This guide keeps a hardness tester's lifting screw upright and carries the bearing of its nut.

Datum: the frame's downward seat, on the screw's axis; z up, angles from the right.
- Frame: bore 74 mm above the seat; four M5 threads on an 87 mm circle, at 45° to the axes. Below, 110 mm across and 110 deep are free.
- Screw: ground to 37.96 mm; its foot travels from z -110 to -1.
- Thrust bearing 45 x 65 x 14 at z 32; on it the nut's 62 mm skirt, bored 45.1. From z 57 up the nut is 72 mm across.
- Felt ring 37 x 45 x 4 at z 53.
- Two bronze segments, 65.5 mm outside, hold the nut down against 1.3 kN: M3 threads at z 51.5, at 10°, 50°, 190° and 230°.
- At z 22: an M10x1.5 key screw from behind, its 13 mm head seated at radius 32; from the right a 12.9 mm shoe and an M14x1 plug.
- Load 100 N down; oiled; 400 a year.

With the stage at the top, only the screw's last stretch is still guided, so bore length matters most there. The bore therefore runs up through the bearing in a neck 44.95 mm across. It ends at z 53 and keeps 54 mm of screw guided; ending under the bearing, it would keep 33. Downward a tail 50 mm across makes the bore 123 mm long, which the lowered screw fills.

Cast iron suits a ground steel screw: its graphite helps the oil. The bore is honed to 38 mm, 0.04 more than the screw. Seat and bore are turned in one chucking, so that the screw stands square to the frame.

The bearing's room, 65.5 mm wide, is milled round the neck. Outside it a 4.2 mm wall takes the segments' countersunk screws.

A flange 98 mm across and 8 thick is screwed up against the frame; its four screws carry 25 N each. The guide is blackened with its bore plugged.

The model, in build123d:

```python
"""Guide."""

import math
from build123d import *

LEFT = (-1, 0, 0)
FRONT = (0, -1, 0)
DOWN = (0, 0, -1)
UP = (0, 0, 1)
ORIGIN = (0, 0, 0)


def sin(degrees):
    return math.sin(math.radians(degrees))


def cos(degrees):
    return math.cos(math.radians(degrees))


def tan(degrees):
    return math.tan(math.radians(degrees))


def ring(radius, angles, z=0.0, x=0.0, y=0.0):
    """Points on a circle about the z axis, or about (x, y)."""
    return [(x + radius * cos(a), y + radius * sin(a), z) for a in angles]


SCREW_D = 38
GUIDE_D, GUIDE_TOP = 74, 190
GUIDE_SEAT = 134
FLANGE_D = 98
FLANGE_T = 8
GUIDE_TAIL = 50
GUIDE_FOOT = 64
GUIDE_SCREWS = ring(43.5, (45, 135, 225, 315))
THRUST_SEAT = 65.5
KEY_Z = 156
KEY_SEAT = 32
KEY_THREAD = (10, 1.5)
KEY_HEAD = (13, 4, 2)
SHOE_THREAD = (14, 1)
SHOE_PLUG = (31, 5)
THRUST_BORE = 45
THRUST_Z, GUIDE_NECK = 166, THRUST_BORE - 0.05  # the guide's neck carries its bore up through the bearing
NUT_Z = 191
WIPER = (37, THRUST_BORE, 4)  # an oiled felt ring on the guide's neck wipes the crests as they enter
NECK_TOP = NUT_Z - WIPER[2]
KEEPER_Z = 185.5
KEEPER_ANGLES = (30, 210)
KEEPER_SCREWS, KEEPER_SINK = (-20, 20), 0.2  # degrees from a segment's middle; the heads lie so far under the guide's face
METRIC = {2: (0.4, 2.4, 3.8, 1.5), 2.5: (0.45, 2.9, 4.5, 2), 3: (0.5, 3.4, 5.5, 2.5), 4: (0.7, 4.5, 7, 3), 5: (0.8, 5.5, 8.5, 4), 6: (1, 6.6, 10, 5), 8: (1.25, 9, 13, 6), 10: (1.5, 11, 16, 8)}
LOW = (Align.CENTER, Align.CENTER, Align.MIN)


def at(point, way=UP, x=None):
    """The place at a point, with its z axis along way."""
    return Plane(point, x_dir=x, z_dir=way).location


def outline(points):
    """A sketch through corners (u, v), or (u, v, radius) where they are rounded."""
    with BuildSketch() as sketch:
        Polygon(*[p[:2] for p in points], align=None)
        for u, v, radius in (p for p in points if len(p) > 2 and p[2]):
            fillet(sketch.vertices().sort_by_distance((u, v, 0))[0], radius)
    return sketch.sketch


def turned(profile):
    """Adds a profile of (r, z) corners, revolved about z."""
    revolve(Plane.XZ * outline(profile), Axis.Z)


def boss(d, length, points=(ORIGIN,), way=UP, mode=Mode.ADD):
    with Locations(*[at(p, way) for p in points]):
        Cylinder(d / 2, length, align=LOW, mode=mode)


def drill(d, depth, points=(ORIGIN,), way=UP):
    boss(d, depth, points, way, Mode.SUBTRACT)


def clear(d, depth, points, way, sink=0.0):
    """Clearance holes for a screw, counterbored so deep for its cap head."""
    drill(METRIC[d][1], depth, points, way)
    if sink:
        drill(METRIC[d][2] + 0.5, sink, points, way)


def dimple(d, points, way, angle=90):
    with Locations(*[at(p, way) for p in points]):
        Cone(d / 2, 0, d / 2 / tan(angle / 2), align=LOW, mode=Mode.SUBTRACT)


KEEPER_HOLES = [(ring(GUIDE_D / 2, [a + b], KEEPER_Z - GUIDE_SEAT)[0], ring(-1, [a + b])[0]) for a in KEEPER_ANGLES for b in KEEPER_SCREWS]
KEEPER_MOUTH = 2 * (1.12 * 3 + KEEPER_SINK)
SHOE_MOUTH = (GUIDE_D / 2, 0, KEY_Z - GUIDE_SEAT)
SHOE_NUT = GUIDE_D / 2 - SHOE_PLUG[0] + 2

top, mouth, foot, floor = (z - GUIDE_SEAT for z in (GUIDE_TOP, NECK_TOP, GUIDE_FOOT, THRUST_Z))
bore, tail, flange, r, seat, neck = SCREW_D / 2, GUIDE_TAIL / 2, FLANGE_D / 2, GUIDE_D / 2 - 0.05, THRUST_SEAT / 2, GUIDE_NECK / 2
with BuildPart() as part:
    turned([(bore, foot), (tail - 1, foot), (tail, foot + 1), (tail, -FLANGE_T), (flange, -FLANGE_T), (flange, 0), (r, 0), (r, top - 0.8), (r - 0.8, top),
            (seat, top), (seat, floor), (neck, floor), (neck, mouth), (bore + 0.5, mouth), (bore, mouth - 0.5)])
    clear(5, FLANGE_T, GUIDE_SCREWS, DOWN)
    for d, depth in ((KEY_HEAD[0] + 1, r - KEY_SEAT), (KEY_THREAD[0], r)):
        drill(d, depth, [(0, r, KEY_Z - GUIDE_SEAT)], FRONT)
    for d, depth in ((SHOE_THREAD[0], SHOE_NUT), (SHOE_THREAD[0] - SHOE_THREAD[1], r)):
        drill(d, depth, [SHOE_MOUTH], LEFT)
    for point, inward in KEEPER_HOLES:
        clear(3, r - seat + 1, [point], inward)
        dimple(KEEPER_MOUTH, [point], inward)

result = part.part
```
